Lower shell and base of a toy quadcopter. Datum: ground, midway between the rotors, −y forward. Points repeat at −x.

1. Arms enter 40° (front) and 35° (rear) off the x axis, about 20 mm wide, undersides at z = 23. Fixings, front and rear: heel (20.1, −40.6), (17.4, 45.4); 3 mm dowel (23.1, −22.2), (18.8, 26.9); tab at z = 40, (19.6, −35.2), (16.4, 40.1).
2. Landing: 15 N upward at each rotor (74, ±74).
3. Cell 9 × 30 × 57 mm and its plug enter from below, the cell against a 2 mm foam pad squeezed to 1.4 mm. The plug's socket hangs on leads through the roof. The door slides back 1.9 mm to hook four tongues; a captive M2 × 8 screw with a washer holds it at (0, −32.5), in a 3 × 4 mm insert.
4. Camera drum, 12.6 mm, on 3 mm trunnions at y = −52.5, z = 22.6; clamp screws (10.8, −48.3), z = 24.2. The drum's tail reaches 8.3 mm from its axis, and rests at z = 21.2 when the camera looks level.
5. Boards: z = 34, screws (14, −9.5), (14, 16.5), push button (0, 13); z = 40, screws (12.3, −35.2).
6. Upper shell (canopy): seam z = 33, screws (17, −48.5), (8, 59.8), its bosses ending at z = 39.4 and 40.7. The nose's fascia has a tongue, 26 × 1.2 mm, that drops 1.8 mm below the seam behind the front wall. All screws but the door's are 1.7 × 5 mm, thread-forming.
7. 100,000 a year.

The landing decides the inside. 15 N at about 67 mm from an arm's root is 1.0 N m, which tab and heel take as some 60 N each, 17 mm apart. A lone 4 mm post under the tab would see about 200 MPa, so a rib 1.3 mm thick at the front and 1.6 mm at the rear joins opposite posts almost to their tops. Lower ribs run from post to heel and side wall, and tie the front roots to the cell bay.

The bay is a box inside the tub, which stiffens the belly. Two stops behind the cell keep it off the door's tongues, and a narrower pocket takes the plug. Slots in the nose carry the trunnions, and an arch lets the drum look out.

The shell is moulded in ABS, with 1 mm walls and 6° of draft outside. Bosses, wells and notches run along z, the way the mould opens. The tall posts are cored from below, so that they do not sink. Holes no deeper than their dowels and screws need would leave the dowel sockets and the clamp screws' bosses solid for 3.5 and 2.9 mm above the belly. So the dowel holes run on, 2 mm wide, down to z = 18, and the clamp screws' holes, 1.2 mm wide, down to z = 17.5. That leaves 1.5 and 1 mm under them, walls of 1.2 to 1.6 mm round them, and fainter marks; at z = 17.5 the front dowel holes would thin the belly's rounded edge to 0.7 mm. The belly will still sink under the braces and heel ribs, 1.7 to 2.1 mm thick at their feet where a 1 mm floor bears about 0.6 mm without a mark. The ribs need their thickness, and their marks stay on the underside.

CAD program (CadQuery, mm):

```python
"""Lower body."""

import math
import cadquery as cq

ROTOR = 74  # each rotor axis, from both middle planes
FRONT_ANGLE, REAR_ANGLE = 40, 35  # the arms, off the x axis
WALL = 1.0
SMALL_WALL = 1.2
GAP = 0.15  # between mouldings
PILOT_D, PILOT_DEEP, CLEAR_D = 1.35, 4.8, 1.9
BOSS_D, WELL_D, TUBE_D, SOCKET_DEEP = 3.5, 3.5, 5.5, 1
SEAM_Z, BELLY_Z, BELLY_R, NOSE_LEAN = 33, 16.5, 2.5, 3
BELLY_DRAFT = 6
NOSE_Y, TAIL_Y = -62, 66.5
FRONT_PLAN = [(19, NOSE_Y, 5), (25.5, -54, 10), (27.5, -13.5, 5)]
WAIST = (22, -5, 0)
REAR_PLAN = [(22, 12, 4), (27, 26.5, 6), (21.4, 64.3, 5), (0, TAIL_Y, 60)]
ROOM_TAIL_R = 58.5  # ends the arc of the room's tail clear of the canopy's screw tubes
BUTTON_Y = 13
CANOPY_SCREWS = [((side * x, y), z) for x, y, z in ((17, -48.5, 39.4), (8, 59.8, 40.7)) for side in (1, -1)]  # place, z of the boss's end
FASCIA_DEEP = 2.9
FASCIA_TONGUE = 1.8
CAMERA_Y = -52.5
CAMERA_Z = 22.6
ARCH_HALF, ARCH_Z, ARCH_R = 6.2, 27.2, 4
TRUNNION_D = 3
TAIL_HALF = 1.4
SADDLE_Z, SADDLE_X, SADDLE_END = ARCH_Z - ARCH_R, 7.6, CAMERA_Y + 8
CLAMP_Z = CAMERA_Z + TRUNNION_D / 2 + 0.1
CLAMP_SCREWS = [(10.8, -48.3), (-10.8, -48.3)]
CELL_L = 57
CELL_Y = 1.5
BAY_Z, BAY_FRONT, BAY_STEP, BAY_END, DOOR_LAP = 27.9, -27.5, 33.5, 52, 1.4
BAY_HALF, POCKET_HALF, STOP_Y = 15.9, 10.5, CELL_Y + CELL_L / 2 + 0.3  # the plug's pocket has two stops that keep the cell off the door's tongues
BAY_PLAN = [(BAY_HALF, BAY_FRONT, 1.2), (BAY_HALF, BAY_STEP, 0.5), (POCKET_HALF, BAY_STEP, 1.2), (POCKET_HALF, BAY_END, 1.2)]
DOOR_PLAN = [(4.7, -37.3, 2), (8.5, BAY_FRONT - DOOR_LAP, 2), (17, BAY_FRONT - DOOR_LAP, 2), (17, BAY_STEP + DOOR_LAP, 1), (11.7, BAY_STEP + DOOR_LAP, 0.6), (11.7, BAY_END + DOOR_LAP, 1.5)]
DOOR_SLIDE, TONGUE_W = 1.9, 3
TONGUES = [(side * x, wall) for x, wall in ((6.7, BAY_END), (13.7, BAY_STEP)) for side in (1, -1)]
DOOR_SCREW = (0, -32.5)
DOOR_SCREW_L = 8
INSERT_D = 3
INSERT_L = 4
THREAD_L = 2.5
WASHER_D = 4
WASHER_T = 0.5
CUP_D = 7
CUP_Z = BELLY_Z + 2.7
INSERT_Z = CUP_Z - WALL + DOOR_SCREW_L - THREAD_L  # undone, the thread drops 1.5 clear of the insert
POWER_W = 6.3
POWER_L = 6.5
POWER_GRIP = 5
POWER_X = (POWER_GRIP - POWER_L) / 2
POWER_Y = 45.3
LEAD_D, LEAD_GRIPS = 1.3, [(-4, POWER_Y - 1.5), (-4, POWER_Y + 1.5)]
BOARD_Z = 34
BOARD_SCREWS = [(14, -9.5), (-14, -9.5), (14, 16.5), (-14, 16.5)]
WIFI_Y = -35.2
WIFI_Z = 40
WIFI_SCREWS = [(12.3, WIFI_Y), (-12.3, WIFI_Y)]
ARM_SEAM, ARM_FLOOR, ARM_BEVEL, ARM_DRAFT = 31, 23, 1.2, 2
BEAM = [(-78, 11, 7.8, 38.6, 42.4), (-12, 6.3, 3.7, 35.2, 38)]  # x, half width, half width of the top, z of the bevel, z of the top
ROOT_X, ROOT_SKEW = -66.5, 36
ROOT_PLANE = cq.Plane(cq.Location((ROOT_X, 0, 0), (0, 0, ROOT_SKEW)))  # its y runs along the slanted root
HEEL, DOWEL, TAB = (-2.3, -9.5), (-0.6, 9), (-3.2, -4.2)
DOWEL_D = 3
DOWEL_L = 2.2
POST_Z = 40
POST_CORE_D, POST_CORE_Z = 1.8, 25.5  # the tall posts are cored from the belly
DOWEL_CORE_D, DOWEL_CORE_Z = 2, 18  # deeper, the front ones would thin the belly's rounded edge
CLAMP_CORE_D, CLAMP_CORE_Z = 1.2, 17.5
FRONT_BRACE, REAR_BRACE = 1.3, 1.6  # the walls from post to post across the body
FRONT_CROSSING, REAR_CROSSING = (-73.5, -56.5), (-68, -55.5)  # where its two sides pass the body's wall
ARMS = [("front left", ROTOR, -ROTOR, -FRONT_ANGLE, 1, -14), ("rear left", ROTOR, ROTOR, REAR_ANGLE, -1, -9),
        ("rear right", -ROTOR, ROTOR, 180 - REAR_ANGLE, 1, 40), ("front right", -ROTOR, -ROTOR, 180 + FRONT_ANGLE, -1, -2)]
ARM_PLACES = [cq.Location((x, y, 0), (0, 0, heading)) for _, x, y, heading, _, _ in ARMS]
CROSSINGS = [FRONT_CROSSING, REAR_CROSSING, REAR_CROSSING, FRONT_CROSSING]


def tan(degrees):
    return math.tan(math.radians(degrees))


def on_arm(k, x, y, z):
    """A point of arm k in the aircraft's frame."""
    return (ARM_PLACES[k] * cq.Location((x, y * ARMS[k][4], z))).toTuple()[0]


def on_root(at):
    """A point of the root's plane in the arm's frame."""
    return ROOT_PLANE.toWorldCoords(at).toTuple()[:2]


HEELS, DOWELS, POSTS = ([on_arm(k, *on_root(at), 0)[:2] for k in range(4)] for at in (HEEL, DOWEL, TAB))


def both_sides(half):
    """A whole outline from its half at +x."""
    return [*half, *((-x, y, r) for x, y, r in reversed(half) if x)]


def rectangle(x0, x1, y0, y1, r=0):
    return [(x0, y0, r), (x1, y0, r), (x1, y1, r), (x0, y1, r)]


def inset(corners, by):
    """An anticlockwise outline moved inward."""
    moved = []
    for before, (x, y, r), after in zip([corners[-1], *corners], corners, [*corners[1:], corners[0]]):
        a, b = cq.Vector(x - before[0], y - before[1]).normalized(), cq.Vector(after[0] - x, after[1] - y).normalized()
        step = cq.Vector(-a.y - b.y, a.x + b.x) * (by / (1 + a.dot(b)))
        moved.append((x + step.x, y + step.y, r and max(r - math.copysign(1, a.cross(b).z) * by, 0.2)))
    return moved


def outline(corners, plane="XY", offset=0):
    """A closed wire through corners x, y, radius."""
    face = cq.Face.makeFromWires(cq.Wire.makePolygon([cq.Vector(x, y) for x, y, _ in corners], close=True))
    for x, y, r in corners:
        if r:
            corner = min(face.Vertices(), key=lambda v: (v.Center() - cq.Vector(x, y)).Length)
            face = face.fillet2D(r, [corner])
    workplane = cq.Workplane(plane).workplane(offset=offset)
    return workplane.newObject([face.outerWire().moved(cq.Location(workplane.plane))]).toPending()


def drafted(corners, z0, z1, draft=1, plane="XY"):
    """A prism that has this outline at z0 and narrows toward z1."""
    end = inset(corners, abs(z1 - z0) * tan(draft))
    return cq.Solid.makeLoft([outline(corners, plane, z0).val(), outline(end, plane, z1).val()], True)


def peg(at, z0, z1, d, draft=0.7):
    """A round boss or core pin, d across at its free end z1 and thicker toward its root z0."""
    root, way = cq.Vector(*at, z0), cq.Vector(0, 0, math.copysign(1, z1 - z0))
    high = abs(z1 - z0)
    return cq.Solid.makeCone(d / 2 + high * tan(draft), d / 2, high, root, way) if draft else cq.Solid.makeCylinder(d / 2, high, root, way)


def pilot(at, z, way, d=PILOT_D, deep=PILOT_DEEP):
    """The cored hole of a thread-forming screw that enters at z, with its lead-in."""
    return peg(at, z - way, z + way * deep, d - 0.05, 0.6).fuse(peg(at, z - way * 0.1, z + way * 0.3, d, 35))


def screw_well(at, mouth, seat):
    """The well in which a screw's head sits, cored from below."""
    return peg(at, mouth - 1, seat, WELL_D, 0.6)


def screw_seat(at, z):
    """The socket that centres a boss standing at z, and the screw's hole under it."""
    return peg(at, z + SOCKET_DEEP + 0.1, z, BOSS_D + 0.2, 5).fuse(peg(at, z + 0.5, z - WALL - 0.5, CLEAR_D, 0))


def rib(a, b, z0, z1, thick):
    """A wall from a to b that is rooted at z0, and has this thickness at its free edge z1."""
    a, b, half = cq.Vector(*a), cq.Vector(*b), thick / 2 + abs(z1 - z0) * tan(0.6)
    return drafted(rectangle(0, (b - a).Length, -half, half), z0, z1, 0.6, cq.Plane(a, b - a, cq.Vector(0, 0, 1)))


def together(shapes):
    """Several shapes on one stack, to be added or cut at once."""
    return cq.Workplane().newObject(shapes)


def beam_sizes(x):
    (x0, *root), (x1, *end) = BEAM
    return [a + (b - a) * (x - x0) / (x1 - x0) for a, b in zip(root, end)]


def beam_side(x, up, past):
    """One side of the arm's upper or lower section, from past the seam to its top or floor."""
    half, top_half, bevel_z, top_z = beam_sizes(x)
    lean = lambda z: half - (z - ARM_SEAM) * up * tan(ARM_DRAFT)
    start = ARM_SEAM - up * past
    if up > 0:
        return [(lean(start), start, 0), (lean(bevel_z), bevel_z, 0.8), (top_half, top_z, 0.8)]
    return [(lean(start), start, 0), (lean(ARM_FLOOR + ARM_BEVEL), ARM_FLOOR + ARM_BEVEL, 0.8), (half - 1.3 * ARM_BEVEL, ARM_FLOOR, 0.8)]


def beam_section(x_long, x_short, up, wall, past):
    corners = [*beam_side(x_long, up, past), *((-y, z, r) for y, z, r in reversed(beam_side(x_short, up, past)))]
    return inset([(y, z, 0 if wall else r) for y, z, r in corners[::up]], wall)


def arm_notch(k, up):
    """The opening through which arm k passes the canopy (1) or the lower body (-1)."""
    crossing = CROSSINGS[k][::ARMS[k][4]]
    return outline(beam_section(*crossing, up, -GAP, 3), "YZ", -77).extrude(28).val().moved(ARM_PLACES[k])


def tub(wall=0.0):
    """The lower body's outside; with a wall, the room in it."""
    *rear, (x, y, r) = REAR_PLAN
    tail = (x, y, ROOM_TAIL_R if wall else r)
    rim = inset(both_sides([*FRONT_PLAN, WAIST[:2] + (3,), *rear, tail]), wall)
    floor = [(x, y + NOSE_LEAN * (y < -50), r) for x, y, r in inset(rim, (SEAM_Z - BELLY_Z) * tan(BELLY_DRAFT))]
    shape = cq.Solid.makeLoft([outline(floor, offset=BELLY_Z + wall).val(), outline(rim, offset=SEAM_Z + 0.2 * wall).val()], True)
    return cq.Workplane(obj=shape).faces("<Z").edges().fillet(BELLY_R - wall)


def bay(grow=0.0):
    stop = [(POCKET_HALF + 1.1, BAY_STEP, 0), (POCKET_HALF + 1.1, STOP_Y, 0.4), (POCKET_HALF, STOP_Y, 0.4)]
    plan = BAY_PLAN if grow else [*BAY_PLAN[:2], *stop, BAY_PLAN[-1]]
    return drafted(inset(both_sides(plan), -grow), BELLY_Z + grow / 2, BAY_Z + grow)


def door_rebate(grow=0.0):
    plan = [(x, y - DOOR_SLIDE * (y < 0), r) for x, y, r in DOOR_PLAN]
    (x, y), start = DOOR_SCREW, BELLY_Z - 0.2 + 0.7 * grow
    slot = lambda r: inset(rectangle(x - r, x + r, y - r - DOOR_SLIDE, y + r, r - 0.1), -grow)
    cup, neck = drafted(slot(CUP_D / 2 + 0.3), start + 0.5, CUP_Z + grow, 2), drafted(slot(WASHER_D / 2 + 0.35), start + 1, INSERT_Z - WASHER_T + grow)
    return drafted(inset(both_sides(plan), -grow), start, BELLY_Z + WALL + grow, 2).fuse(cup, neck)


def camera_arch():
    corners = [(ARCH_HALF + 0.1, BELLY_Z - 1, 0), (ARCH_HALF - 0.05, ARCH_Z, ARCH_R)]
    return outline(both_sides(corners), "XZ", 3 - NOSE_Y).extrude(-(SADDLE_END - 1.2 - NOSE_Y + 3))


def bay_notches(reach=3.3):
    """Openings in the bay's rear walls for the door's tongues, reach deep."""
    return [drafted(rectangle(x - TONGUE_W / 2 - 0.25, x + TONGUE_W / 2 + 0.25, wall - 1, wall + reach), BELLY_Z + WALL, BELLY_Z + 2.8 * WALL, 0) for x, wall in TONGUES]


def lead_hatch():
    """Passes the power socket through the pocket's roof; its leads are then pushed into two slots that grip them."""
    hatch = rectangle(POWER_X - 0.4, POWER_X + POWER_L + 0.4, POWER_Y - POWER_W / 2 - 0.4, POWER_Y + POWER_W / 2 + 0.4, 0.4)
    half = LEAD_D / 2 - 0.05
    slots = [rectangle(x - half, POWER_X, y - half, y + half, half - 0.1) for x, y in LEAD_GRIPS]
    first, *others = (drafted(plan, BAY_Z - 0.5, BAY_Z + WALL + 0.5, 0) for plan in (hatch, *slots))
    return first.fuse(*others)


def root_footing(k):
    """What arm k's root stands on: a rib from its post to its heel's tube and on to the side wall, and the socket of its dowel."""
    floor, side = BELLY_Z + WALL / 2, on_arm(k, *on_root((8, HEEL[1])), 0)[:2]
    return rib(POSTS[k], HEELS[k], floor, ARM_FLOOR - GAP, 2).fuse(rib(HEELS[k], side, floor, ARM_FLOOR - GAP, SMALL_WALL), peg(DOWELS[k], floor, ARM_FLOOR, DOWEL_D + 2 * WALL))


def belly_wells():
    return [screw_well(at, BELLY_Z, z - WALL) for at, z in CANOPY_SCREWS] + [screw_well(at, BELLY_Z, ARM_FLOOR - SOCKET_DEEP - WALL) for at in HEELS]


def make_lower_body():
    floor, back = BELLY_Z + WALL / 2, NOSE_Y - 0.1 + FASCIA_DEEP
    within = tub(WALL / 2).val()
    # Camera saddles, the ledge for the drum's tail and the ribs behind the fascia
    nose = [drafted(rectangle(-SADDLE_X, SADDLE_X, NOSE_Y, SADDLE_END), floor, SADDLE_Z)]
    nose += [drafted(rectangle(x - 0.8, x + 0.8, NOSE_Y, back + 3.65), floor, SEAM_Z - FASCIA_TONGUE - 0.1, 0.6) for x in (10.5, -10.5)]
    body = tub().cut(tub(WALL).cut(together(nose)))
    body = body.cut(together([arm_notch(k, -1) for k in range(4)]))
    body = body.union(together([drafted(rectangle(x - 0.6, x + 0.6, back + 0.1, back + 3.5), SEAM_Z - FASCIA_TONGUE - 0.2, SEAM_Z + 2, 0.6) for x in (10.5, -10.5)]))
    body = body.cut(camera_arch())
    trunnions = (
        cq.Workplane("YZ")
        .pushPoints([(CAMERA_Y, CAMERA_Z + 2)])
        .slot2D(4 + TRUNNION_D + 0.2, TRUNNION_D + 0.2, 90)
        .extrude(SADDLE_X + 0.5, both=True)
    )
    body = body.cut(trunnions)
    body = body.cut(drafted(rectangle(-ARCH_HALF + 0.3, ARCH_HALF - 0.3, SADDLE_END - 2, SADDLE_END + 1), ARCH_Z, CAMERA_Z - TAIL_HALF))
    # Braces from post to post, ribs from there to each heel and the side wall, and the dowels' sockets
    body = body.union(together([rib(POSTS[a], POSTS[b], floor, POST_Z - SOCKET_DEEP - GAP, thick) for a, b, thick in ((0, 3, FRONT_BRACE), (1, 2, REAR_BRACE))]))
    body = body.union(together([root_footing(k).intersect(within) for k in range(4)]))
    for k, side in ((0, 1), (3, -1)):  # ties the front roots to the bay, which is the body's backbone
        body = body.union(together([
            rib(POSTS[k], (side * BAY_HALF, BAY_FRONT + 0.5), floor, BAY_Z + WALL / 2, SMALL_WALL),
            rib(DOWELS[k], (side * BAY_HALF, DOWELS[k][1]), floor, ARM_FLOOR - GAP, WALL),
        ]))
    body = body.union(rib(DOOR_SCREW, (0, BAY_FRONT), floor, BAY_Z + WALL / 2, SMALL_WALL))
    body = body.cut(together([peg(at, ARM_FLOOR + 0.1, ARM_FLOOR - DOWEL_L - 0.8, DOWEL_D + 0.05, 1).fuse(peg(at, ARM_FLOOR + 0.1, ARM_FLOOR - 0.3, DOWEL_D, 35)) for at in DOWELS]))
    # Cell bay
    body = body.union(together([bay(WALL), door_rebate(WALL), peg(DOOR_SCREW, floor, INSERT_Z + INSERT_L + 2 * WALL, 2 * INSERT_D)]))
    body = body.cut(together([bay(), door_rebate(), peg(DOOR_SCREW, INSERT_Z - 1, INSERT_Z + INSERT_L + WALL, INSERT_D - 0.1, 0.6), *bay_notches(), lead_hatch()]))
    body = body.cut(peg(DOOR_SCREW, INSERT_Z - 1, INSERT_Z, WASHER_D + 0.2))  # centres the washer while the screw is first driven through it
    # Screw tubes for the canopy, and for the arms' heels
    tubes = CANOPY_SCREWS + [(at, ARM_FLOOR - SOCKET_DEEP) for at in HEELS]
    body = body.union(together([peg(at, floor + 0.3, z + SOCKET_DEEP, TUBE_D) for at, z in tubes]))
    body = body.union(together([drafted(rectangle(x - 0.5, x + 0.5, y + 1, TAIL_Y), floor, SEAM_Z - 2, 0.5).intersect(within) for (x, y), _ in CANOPY_SCREWS[2:]]))
    body = body.cut(together(belly_wells() + [screw_seat(at, z) for at, z in tubes]))
    # Bosses for the clamp and the two boards, and the posts for the arms' tabs
    bosses = [(at, floor, CLAMP_Z) for at in CLAMP_SCREWS] + [(at, floor, WIFI_Z) for at in WIFI_SCREWS] + [(at, BAY_Z + WALL / 2, BOARD_Z) for at in BOARD_SCREWS]
    bosses += [(at, floor, POST_Z) for at in POSTS]
    body = body.union(together([peg(at, root, z, BOSS_D) for at, root, z in bosses]))
    body = body.cut(together([pilot(at, z, -1) for at, _, z in bosses] + [peg(at, BELLY_Z - 1, POST_CORE_Z, POST_CORE_D, 0.5) for at in POSTS + WIFI_SCREWS]))
    # The dowels' and the clamp screws' holes run on, so that the belly sinks less under them
    body = body.cut(together([peg(at, ARM_FLOOR - DOWEL_L, DOWEL_CORE_Z, DOWEL_CORE_D) for at in DOWELS] + [peg(at, CLAMP_Z - PILOT_DEEP + 0.5, CLAMP_CORE_Z, CLAMP_CORE_D) for at in CLAMP_SCREWS]))
    return body.union(peg((0, BUTTON_Y), BAY_Z + WALL / 2, BOARD_Z, 2.2))  # props the board under the button


result = make_lower_body()
```
